- Spaces a pneumatic gripper below the tool face of a gantry's ram, so it can reach down to a conveyor.
- Between tool face and gripper there are 349 mm, of which a 12 mm steel plate at each end takes its share. Both plates are welded to this part.
- Upper plate: M8 screws on a 94 mm square, put in from below; heads 13 mm across.
- Lower plate: M8 screws at 28 mm by 55 mm from the axis, put in from above.
- An 8 mm hose and a 5 mm cable come down through the middle of the upper plate and leave at the rear, 240 mm above the lower end, through a rubber grommet that snaps into a 25 mm hole.
- A valve hangs below that exit on two M4 screws, 110 and 150 mm up.
- Load: 30 kg, stopped sideways at 12 m/s², acting about 0.5 m below the upper end.
- 30 a year.

A hollow section carries the load and hides the hose at once. Its length is what the plates leave: 349 - 24 = 325 mm.

I take 70 mm square S235 tube with a 4 mm wall. Its sides lie 35 mm from the axis, while the nearest edge of a screw head lies at 40.5 mm above and 48.5 mm below, so a key reaches every screw. The emergency stop gives 360 N x 0.5 m = 180 N m; on a section modulus of about 21,000 mm³ that is 9 MPa. Strength therefore doesn't set the wall. It gives the valve's M4 threads between five and six turns without nuts inside.

A 25 mm hole at 240 mm lets hose and cable out. The tube is sawn and drilled in a jig, then welded between its plates and painted.

The model, in CadQuery:

```python
"""Adapter tube."""

import cadquery as cq

SMALL_WAY = 25
RAM = 70
ADAPTER_L = 325
ADAPTER_WALL = 4
ADAPTER_WAY_Z = 240
VALVE_Z = 130
VALVE_SCREWS = [(0, -20), (0, 20)]


def tube(w, h, wall, length):
    """Cold-formed hollow section (EN 10219) along the plane's normal."""
    outer = cq.Workplane("XY").rect(w, h).extrude(length).edges("|Z").fillet(1.5 * wall)
    inner = (
        cq.Workplane("XY")
        .rect(w - 2 * wall, h - 2 * wall)
        .extrude(length)
        .edges("|Z")
        .fillet(0.5 * wall)
    )
    return outer.cut(inner)


result = (
    tube(RAM, RAM, ADAPTER_WALL, ADAPTER_L)
    .copyWorkplane(cq.Workplane("XZ", origin=(0, RAM / 2, 0)))
    .moveTo(0, ADAPTER_WAY_Z)
    .circle(SMALL_WAY / 2)
    .cutBlind(ADAPTER_WALL)
    .copyWorkplane(cq.Workplane("XZ", origin=(0, RAM / 2, VALVE_Z)))
    .pushPoints(VALVE_SCREWS)
    .circle(4 / 2)
    .cutBlind(ADAPTER_WALL)
)
```
